- Fastens a travelling arm to the front run of a toothed belt.
- The belt is 6 mm wide with 2 mm tooth pitch. Its smooth back lies on a flat flange of the arm.
- Datum: the belt's centreline. The flange has M3 threads 7.5 mm above and 7.5 mm below it.
- The belt's return run passes 12 mm behind the front run and must stay free.
- Worst load: the motor stalls at 0.26 N m on a 20-tooth pulley while the arm is against its stop.
- The belt must come loose again for replacement.
- Dry, indoors. 500 a year.

A 20-tooth pulley moves the belt 40 mm a turn, an effective radius of 6.4 mm. The stalled motor therefore pulls with 260 / 6.4 = 41 N. A flat plate can hold that by friction alone: with two gripped faces and a friction of 0.3, it takes 68 N of squeeze, which two M3 screws give easily. Milled teeth to match the belt would add cost for nothing.

So it is a laser-cut plate of 2 mm aluminium, 14 x 26 mm, tumbled to take the edges off. It covers 14 mm of belt, seven teeth. The two 3.4 mm holes straddle the belt, and each screw clears its edge by 3 mm, so the belt isn't pierced and can be changed.

Plate and screw heads together take under 4 mm of the 12 mm to the return run. The corners are rounded by 2 mm, and either face can go against the belt.

The part in CadQuery (millimetres):

```python
"""Belt clamp."""

import cadquery as cq

ALU = 2
M3_CLEAR = 3.4
CLAMP_HOLES = [(0, -7.5), (0, 7.5)]

clamp = (
    cq.Workplane("XY")
    .rect(14, 26)
    .extrude(ALU)
    .edges("|Z")
    .fillet(2)
    .faces(">Z")
    .workplane(origin=(0, 0, ALU))
    .pushPoints(CLAMP_HOLES)
    .hole(M3_CLEAR)
)

result = clamp
```
